Floor of the open bay in a table-clearing robot; the electronics lie right below. Datum: the floor under the robot's centre, x forward.

- Shell around it: inside x = ±218, y = ±228, corners 88 mm. At the front its edge is at z = 385, and spills must run out over it.
- Four 40 × 40 mm uprights with 3 mm corner radii pass at (−110, ±207) and (−198, ±110).
- Six posts from below, for M6 screws, at (140, ±110), (−30, ±45) and (−152, ±156); their length can be suited.
- A bin stands on it at z = 425, with dimples 5.5 mm high in its floor over the screw heads; allow 50 N.
- All cables but two lamp leads pass one grommet, for a 34 mm hole at (−188, 0).
- Lamps bonded to its front corners need a lead each at (182, ±192), and cover the holes for them.
- It goes in from above, after the shell. 500 a year.

Water decides this part. It must be one piece from wall to wall, high in the middle and low at the front, so it is vacuum formed in 2.5 mm ABS: a shallow shape that one simple form gives.

From z = 380 at the rim it rises at 30° from the vertical to a flat top at 425, where the bin stands. Spills run down to the front, where a bead of sealant leads them over the shell's edge. Toward the back it stays level right to the wall, so no pocket forms round the uprights.

Notches for the uprights are routed with a 3 mm gap (1.1 mm at their corners), as is the back edge, and the same bead fills it. They are open to the outside, so the sill drops straight in.

Only nine holes go through: six for the posts' screws, which take sealing washers, two of 7 mm for lamp leads, which the bonded lamps shut, and the grommet's. The bin's weight goes into the posts under it.

CAD program (OpenSCAD, mm):

```openscad
/* Sill. The bay's floor: it roofs the electrics from wall to wall, and sheds what is spilt over the shell's front edge. */

$fn = 192;
eps = 0.01;

// The points and their mirror images across x.
function both(points) = [for (p = points, s = [1, -1]) [p[0], s * p[1]]];

WALL = 2.5;
CLEAR_6 = 6.6;
C_X = 218;
C_Y = 228;
C_R = 88;
C_POST = 40;
C_POSTS = both([[-110, C_Y - 21], [20 - C_X, 110]]);  // uprights
SILL_Z = [380, 425];
BAY_POSTS = both([[140, 110], [-30, 45]]);
SILL_POSTS = concat(BAY_POSTS, both([[-152, 156]]));
SILL_SEAL = 3;
GLAND_AT = [-188, 0];
GLAND_D = 34;
TAPER = 30;

module rounded_rectangle(size, r) {
    offset(r = r) square(size - [2 * r, 2 * r], center = true);
}

// Cylinders from z0 to z1.
module holes(d, z0, z1, at) {
    for (p = at) translate([p[0], p[1], z0]) cylinder(d = d, h = z1 - z0);
}

module c_plan(inset) {
    rounded_rectangle([2 * (C_X - inset), 2 * (C_Y - inset)], C_R - inset);
}

// The walls run on below the sill's foot by the given depth.
module sill_dome(inset, below = 0) {
    h = SILL_Z[1] - SILL_Z[0] - inset;
    r = C_R - 1 - 1.16 * inset;
    fillet = 8 - inset;
    fillet_x = r - (h - fillet) * tan(TAPER) - fillet / cos(TAPER);
    profile = concat(
        [[0, -below], [r + below * tan(TAPER), -below]],
        [for (a = [TAPER : 5 : 90]) [fillet_x + fillet * cos(a), h - fillet + fillet * sin(a)]],
        [[0, h]]
    );
    hull()
        for (x = [-1, 1], y = [-1, 1])
            translate([x * (C_X - C_R), y * (C_Y - C_R), SILL_Z[0]])
                rotate_extrude() polygon(profile);
}

// The dome and its flat back, before they are trimmed.
module sill_body(inset, below = 0) {
    h = SILL_Z[1] - SILL_Z[0] - inset;
    side = C_Y + 32 - 1.16 * inset;
    front = C_POSTS[0][0] + 12 - 1.16 * inset;
    r = 36 - 1.16 * inset;
    hull()
        for (x = [r - side, front - r], y = [r - side, side - r])
            translate([x, y, SILL_Z[0] - below])
                cylinder(r1 = r + below * tan(TAPER), r2 = r - h * tan(TAPER), h = h + below);
    sill_dome(inset, below);
}

// What is routed off the sill's back, to clear the shell and the uprights.
module sill_trim() {
    x = C_POSTS[0][0];
    y = C_POSTS[0][1];
    reach = C_POST / 2 + SILL_SEAL;
    difference() {
        translate([-300, -300]) square([x + 300, 600]);
        c_plan(SILL_SEAL);
    }
    for (p = both([[x, y + 30]]))
        translate(p) rounded_rectangle([2 * reach, 2 * reach + 60], 10.5);
    for (i = [2, 3])
        translate(C_POSTS[i] + [-30, 0]) rounded_rectangle([2 * reach + 60, 2 * reach], 10.5);
}

module gland_hole() {
    translate(GLAND_AT) circle(d = GLAND_D);
}

difference() {
    sill_body(0);
    sill_body(WALL, eps);
    linear_extrude(500) {
        sill_trim();
        gland_hole();
    }
    holes(CLEAR_6, 0, 500, SILL_POSTS);
    holes(7, 0, 500, both([[C_X - C_R + 52, C_Y - C_R + 52]]));  // lamp leads
}
```
